Subject: pivot for the clamp's latch, 50,000 a year.

The latch is a yoke with two cheeks, each 2 mm thick, whose inner faces stand 11.3 mm either side of the clamp's mid-plane. Each has a 5.4 mm hole in a rounded end 13 mm across. Between them sits a loose sleeve, 5.6 mm in the bore and 22.4 mm long.

Your part goes through all three and must never come out, because the latch swings on it each time the exhaust joint is opened. It passes the clamp's full pull from cheeks to sleeve, square to its axis: 4.7 kN shared by the two cheeks, 6.8 kN at worst.

Nothing may stand more than 17.5 mm from the mid-plane. It gets hot (350 °C), salty and shaken.

A solid rivet is permanent and cannot shake loose as a screw or clip might. Cold-drawn 304 wire resists the salt and is soft enough to set.

The shank is 5.2 mm, which leaves 0.2 mm of play in the cheek holes, so that it slips in easily. The load crosses it at two sections of 21.2 mm² each, so the shear is 111 MPa, or 160 MPa at 6.8 kN. The bearing pressure in the 2 mm cheeks is 4700 / (2 × 2 × 5.2) = 226 MPa.

Both heads are flat, 6.4 mm across and 1.5 mm high, with edges rounded to 0.4 mm. They overlap the holes by 0.5 mm all round, enough to retain a pin whose load is crosswise. The ends stand 14.8 mm from the mid-plane, inside the 17.5 mm allowed.

The first head is formed cold in one blow. The second is set after the sleeve and latch are in place, with 26.6 mm between the heads.

The part in FreeCAD (millimetres):

```python
"""Rivet."""

import FreeCAD as App
import Part
from FreeCAD import Vector

LATCH_T = 2
CHEEK_GAP = 22.6
RIVET_HEAD_D, RIVET_HEAD_H, RIVET_EDGE = 6.4, 1.5, 0.4
RIVET_D = 5.2
GRIP = CHEEK_GAP + 2 * LATCH_T

top = GRIP / 2 + RIVET_HEAD_H

shank = Part.makeCylinder(RIVET_D / 2, GRIP, Vector(0, 0, -GRIP / 2))
upper_head = Part.makeCylinder(RIVET_HEAD_D / 2, RIVET_HEAD_H, Vector(0, 0, GRIP / 2))
lower_head = Part.makeCylinder(RIVET_HEAD_D / 2, RIVET_HEAD_H, Vector(0, 0, -top))
rivet = shank.fuse(upper_head).fuse(lower_head)

rims = [e for e in rivet.Edges if abs(e.CenterOfMass.z) > top - 0.001]
rivet = rivet.makeFillet(RIVET_EDGE, rims)

result = rivet
Part.show(result)
```
